In a nanoimprint press, nitrogen presses a film onto a wafer while UV shines through a quartz window. This part holds the window and encloses the gas. Sizes in mm.
- Above: a flat yoke with twelve M10 threads on Ø295, the first 15° from the gas side, and a hole and a slot for two 8 mm dowels on the same circle, at 90° to that side. The dowels are pressed into this part.
- Window: Ø250 × 100, lower edge bevelled 6 × 8. Gas lifts it against a 2 thick cushion under the yoke. The yoke's screws must never clamp it.
- Window O-ring: 250 × 5, round its rim.
- Below: a rising ring, Ø208 to Ø270, pinches the 0.2 film against an O-ring 220 × 7, which must not drop out.
- Light: Ø205 clear.
- Gas: M14 × 1.5 fitting with a flat seal, at one side.
- 50 bar; relief at 55.
- Columns leave Ø480 free.
- Cleanroom, no flaking coating.
- Ten a year.

The head is a ring, Ø330 × 112, turned from a forged ring of 17-4PH. This stainless steel is strong and needs no plating over the wafer.

A ledge 9.5 thick keeps the window from falling out. Ledge, window and cushion leave 0.5 of play, so the screws clamp only steel.

The window's O-ring sits in the bore, squeezed 20%. The film's lies in a dovetail 5.3 deep, squeezed 24%; the 6.2 mouth holds its 7 mm cord. Outside Ø270 the underside is 2 higher, and the screw heads are sunk there.

Gas enters through a Ø4 hole below the window's seal. A notch in the ledge leads it under the glass. The flat at the port seats the fitting's seal.

Gas on the ledge outside the film seal pulls the head down with 5 × (49,200 − 40,500) = 43.5 kN, or 3.6 kN a screw. The wall is thinnest beside a screw head's recess, where it sees about 5 × 125 / 22 = 28 N/mm².

The model, in build123d:

```python
"""Pressure head. Gas comes in from the side, under the window; the film closes the room from below."""

import math
from build123d import *

HEAD_D, HEAD_H, HEAD_PCD, HEAD_SCREWS, APERTURE = 330, 112, 295, 12, 205
QUARTZ_D, QUARTZ_T, CUSHION = 250, 100, 2
WINDOW_PLAY = 0.5                               # over the ledge, so that the head's screws never clamp the quartz
SEAL_GROOVE = (6.6, 4)
FILM_SEAL_D = 227
DOVETAIL = (6.2, 5.3, 24)
GAS_INLET_Z, GAS_NOTCH, HEAD_FLAT, HEAD_LEDGE, WINDOW_SEAL_Z = 16, (36, 16, 1.5), 163, HEAD_H - QUARTZ_T - CUSHION - WINDOW_PLAY, 40
GAS_NOTCH_AT = ((QUARTZ_D - GAS_NOTCH[0] - 1) / 2, 0)  # leads the gas past the ledge, under the window
GALLERY_D = 4
GAS_PORT = 14
GAS_PORT_DEPTH = 14
HEAD_DOWELS = ((0, -HEAD_PCD / 2), (0, HEAD_PCD / 2))
RING_D = 270
PORT = 10
PORT_DEPTH = 11
CLEAR = {3: 3.4, 4: 4.5, 5: 5.5, 6: 6.6, 8: 9, 10: 11, 12: 13.5, 36: 37}
COUNTERBORE = {3: 6.5, 4: 8, 5: 10, 6: 11, 8: 15, 10: 18, 12: 20}
DOWEL = (8, 20)
DOWEL_SLOT = (9, 8.03)
DOWEL_DEPTH = DOWEL[1] / 2 + 2
TIGHT = 0.03
X, Y, Z = Vector(1, 0, 0), Vector(0, 1, 0), Vector(0, 0, 1)
ADD, CUT = Mode.ADD, Mode.SUBTRACT
MIDDLE = [(0, 0)]


def about(size, middle=0):
    return middle - size / 2, middle + size / 2


def polar(radius, angle, at=(0, 0)):
    return at[0] + radius * math.cos(math.radians(angle)), at[1] + radius * math.sin(math.radians(angle))


def bolt_circle(d, count=4, start=45, at=(0, 0)):
    return [polar(d / 2, start + 360 * k / count, at) for k in range(count)]


def across(axis, at):
    return {"x": Plane.YZ.offset(at), "y": Plane.XZ.offset(-at), "z": Plane.XY.offset(at)}[axis]


def pull(sketch, axis, span, mode):
    extrude(sketch.sketch, amount=abs(span[1] - span[0]), dir={"x": X, "y": Y, "z": Z}[axis], mode=mode)


def pads(axis, span, u, v, places=MIDDLE, r=0, mode=ADD):
    """Rectangles u by v with corner radius r, extruded over span."""
    with BuildSketch(across(axis, min(span))) as sketch:
        with Locations(*places):
            RectangleRounded(u, v, r) if r else Rectangle(u, v)
    pull(sketch, axis, span, mode)


def block(x, y, z, mode=ADD):
    pads("z", z, abs(x[1] - x[0]), abs(y[1] - y[0]), [(sum(x) / 2, sum(y) / 2)], mode=mode)


def bosses(axis, span, d, places=MIDDLE, bore=0, mode=ADD):
    with BuildSketch(across(axis, min(span))) as sketch:
        with Locations(*places):
            Circle(d / 2)
            if bore:
                Circle(bore / 2, mode=CUT)
    pull(sketch, axis, span, mode)


def holes(axis, span, d, places=MIDDLE):
    bosses(axis, span, d, places, mode=CUT)


def counterbored(axis, span, d, places, depth=None):
    """Holes for cap screws whose heads sink into the face at span[1]."""
    holes(axis, span, CLEAR[d], places)
    holes(axis, (span[1] - math.copysign(depth or d + 1, span[1] - span[0]), span[1]), COUNTERBORE[d], places)


def hole_and_slot(span, places):
    """For a piece that slips over two dowels: the slot points at the hole, and takes up the error in their distance."""
    first, second = places
    holes("z", span, DOWEL[0], [first])
    slots("z", span, *DOWEL_SLOT, [second], math.degrees(math.atan2(second[1] - first[1], second[0] - first[0])))


def dowel_holes(face, way, places, pressed=False):
    """In a level face, upward (1) or downward (-1)."""
    span = (face, face + way * DOWEL_DEPTH)
    if pressed:
        holes("z", span, DOWEL[0] - TIGHT, places)
    else:
        hole_and_slot(span, places)


def gallery(axis, face, end, d, places, port=PORT, depth=PORT_DEPTH):
    """Deep holes from a face, each behind a tapped port."""
    holes(axis, (face, end), d, places)
    holes(axis, (face, face + math.copysign(depth, end - face)), port, places)


def slots(axis, span, length, width, places, turn=0, mode=CUT):
    with BuildSketch(across(axis, min(span))) as sketch:
        with Locations(*places):
            SlotOverall(length, width, rotation=turn)
    pull(sketch, axis, span, mode)


def both_sides(half):
    """A whole outline from its right half."""
    return half + [(-p[0], *p[1:]) for p in reversed(half)]


def turned(outline, mode=ADD):
    """A solid of revolution about z from corners (radius, z)."""
    with BuildSketch(Plane.XZ) as sketch:
        Polygon(*outline, align=None)
    revolve(sketch.sketch, Axis.Z, mode=mode)


def head_screws():
    return bolt_circle(HEAD_PCD, HEAD_SCREWS, 15)


def film_seal_groove():
    """A dovetail, filled to 85%. The ring lies on both walls, so that it neither drops out nor shifts under the gas."""
    mouth, depth, lean = DOVETAIL
    half = [(mouth / 2, -1), (mouth / 2, 0), (mouth / 2 + depth * math.tan(math.radians(lean)), depth)]
    return [(FILM_SEAL_D / 2 + u, z) for u, z in both_sides(half)]


ledge, seat, outer = HEAD_LEDGE, QUARTZ_D / 2 + 0.1, HEAD_D / 2
depth = SEAL_GROOVE[1]
low, high = about(SEAL_GROOVE[0], WINDOW_SEAL_Z)
with BuildPart() as head:
    turned([(APERTURE / 2, 0), (RING_D / 2, 0), (RING_D / 2 + 2, 2), (outer - 1, 2), (outer, 3),
            (outer, HEAD_H), (seat + 1.5, HEAD_H), (seat, HEAD_H - 4), (seat, high), (QUARTZ_D / 2 + depth, high), (QUARTZ_D / 2 + depth, low), (seat, low),
            (seat, ledge), (APERTURE / 2, ledge)])
    turned(film_seal_groove(), CUT)
    counterbored("z", (HEAD_H, 2), 10, head_screws())
    dowel_holes(HEAD_H, -1, HEAD_DOWELS, True)
    block((HEAD_FLAT, outer), about(HEAD_D), (0, HEAD_H), CUT)
    gallery("x", HEAD_FLAT, seat - 1, GALLERY_D, [(0, GAS_INLET_Z)], GAS_PORT, GAS_PORT_DEPTH)
    slots("z", (ledge - GAS_NOTCH[2], ledge), *GAS_NOTCH[:2], [GAS_NOTCH_AT])

result = head.part
```
